A crossed roller bearing, 20 × 31 × 5 mm, supports the pinion of a robot's waist drive. Its outer ring lies loose in a round housing 43 mm across and stands 0.2 mm above the rim; this part must keep it seated. The housing has four M2.5 threads, 6 mm deep, on a 37 mm circle about the bearing's axis. The inner ring, 24 mm across, turns and must not be touched, and neither must the 23 mm hub above it. Gear forces tilt the bearing with up to 1.5 N m. The joint is opened whenever the servo is changed. 20 a year are needed, for a dry indoor place.

A flat ring does this, cut by laser from 1.5 mm stainless 304. No bend, thread or coating is needed. The steel is nearly three times as stiff as aluminium of the same thickness, which counts in a plate this thin.

The bore is 28 mm. That covers the outermost 1.5 mm of the bearing's outer ring and stays 2 mm clear of the inner one all round. The outside matches the housing's 43 mm.

Because the bearing stands 0.2 mm proud, the plate meets it before it meets the housing, and the screws' pull goes into the ring. A tilt of 1.5 N m across a ring of about 30 mm lifts its edge with some 50 N, shared by four M2.5 screws in 2.8 mm holes. Once pinion, hub and screws are out, the plate lifts off.

The model, in CadQuery:

```python
"""Twist retainer."""

import cadquery as cq

CLEAR = {2: 2.2, 2.5: 2.8, 3: 3.4, 4: 4.5, 5: 5.5, 6: 6.6, 8: 9}
TWIST_RING_OUTSIDE = 31
HOUSING_R = 21.5
TWIST_RETAINER_T = 1.5
TWIST_RETAINER_PCD = 37
SHOULDER_STEP = 3  # by how much the plate's bore is smaller than the bearing's outside


def twist_retainer():
    """It bears on the outer ring, not on the housing."""
    return (
        cq.Workplane("XY")
        .circle(HOUSING_R)
        .circle((TWIST_RING_OUTSIDE - SHOULDER_STEP) / 2)
        .polarArray(TWIST_RETAINER_PCD / 2, 0, 360, 4)
        .circle(CLEAR[2.5] / 2)
        .extrude(TWIST_RETAINER_T)
    )


result = twist_retainer()
```
